Two hollow fork legs carry the boom of a lift arm, and a 28 mm round rod ties them together. Where the rod enters each leg it passes square through a 28.4 mm hole in an 8 mm wall and ends flush inside, where nobody can reach it. We need a piece at each leg that joins rod and wall from the outside. Take the leg's inner face as datum. The rod pushes or pulls with up to 1.3 kN along its length when the load hangs out to one side. Stay within 40 mm of the datum face, since the boom moves beyond that. The fork is painted afterwards and works indoors. 120 a year.

The joint can only be made from outside, so a ring slides over the rod and is welded to the leg at one end and to the rod at the other.

I turn it from S235 bar, which welds easily. The bore is 28.4 mm, the same slip fit as the hole in the leg. At 45 mm outside diameter the weld on the leg is 141 mm long, against 88 mm round the bare rod, so 1.3 kN reaches the thin wall over a wider ring.

It is 16 mm long, well inside the 40 mm allowed. The outer edge at the leg stays square for the fillet. At the free end it has a 3 mm chamfer. Both ends of the bore are broken by 0.5 mm so that the ring starts easily on the rod.

The part in build123d (millimetres):

```python
"""Cross collar."""

from build123d import *

WELD_GAP = 0.4  # on the diameter, where one piece of a weldment sits in another
CROSS_D, COLLAR_D, COLLAR_L = 28, 45, 16


def half_section(*corners):
    """Half section of a turned piece, from corners (diameter, z) or (diameter, z, chamfer)."""
    spots, points = [Vector(c[0] / 2, c[1]) for c in corners], []
    for k, (corner, spot) in enumerate(zip(corners, spots)):
        beside = (spots[k - 1], spots[(k + 1) % len(spots)])
        points += [spot + (other - spot).normalized() * corner[2] for other in beside] if len(corner) > 2 else [spot]
    with BuildSketch(Plane.XZ) as sketch:
        with BuildLine():
            Polyline(points, close=True)
        make_face()
    return sketch.sketch


with BuildPart() as part:
    revolve(half_section((CROSS_D + WELD_GAP, 0, 0.5), (COLLAR_D, 0), (COLLAR_D, COLLAR_L, 3), (CROSS_D + WELD_GAP, COLLAR_L, 0.5)), Axis.Z)

result = part.part
```
